- Closes and rounds the sloping front edge of a model aircraft's fin.
- The fin is 9 mm thick, a plywood frame with thin skins, and its front edge is flat and 322 mm long.
- Datum: the lower end of that edge. From there it rises backwards at 45° and ends at the fin's upright rear edge.
- The rudder swings about a hinge line 1 mm behind that rear edge, so nothing may project past it.
- The lower end sits in a 9.2 mm wide slot in the fuselage's rear deck, about 8 mm below the deck's surface.
- It meets only slipstream and knocks in handling, but weight at the tail is unwelcome.
- 150 a year.

An edge that carries almost nothing should be light and easy to shape, so I use cedar. A half-round of 4.5 mm radius runs into both faces of the 9 mm fin without a step, and it can be bought or run as a moulding and sawn to length.

The upper end is mitred at 45°, which brings it upright and flush with the fin's rear edge, clear of the rudder. The lower end disappears into the deck's slot, so a square cut is good enough there.

It is glued along its whole flat back. Paint then covers nosing and fin together.

The model, in OpenSCAD:

```openscad
// Fin nosing.

$fn = 96;

SKIN = 0.5;
TAIL_CORE = 8;
TAIL_T = TAIL_CORE + 2 * SKIN;
FIN_SWEEP = 45;
FIN_EDGE = 322;

radius = TAIL_T / 2;
rise = TAIL_T / tan(FIN_SWEEP);

// A half-round moulding along y
module nosing() {
    rotate([-90, 0, 0])
        linear_extrude(FIN_EDGE + rise)
            intersection() {
                circle(r = radius);
                translate([0, -TAIL_T])
                    square([TAIL_T, 2 * TAIL_T]);
            }
}

// Mitred at its far end to the sweep of the fin
module mitre() {
    linear_extrude(2 * TAIL_T, center = true)
        polygon([
            [-TAIL_T, FIN_EDGE - rise],
            [2 * TAIL_T, FIN_EDGE + 2 * rise],
            [-TAIL_T, FIN_EDGE + 2 * rise],
        ]);
}

difference() {
    nosing();
    mitre();
}
```
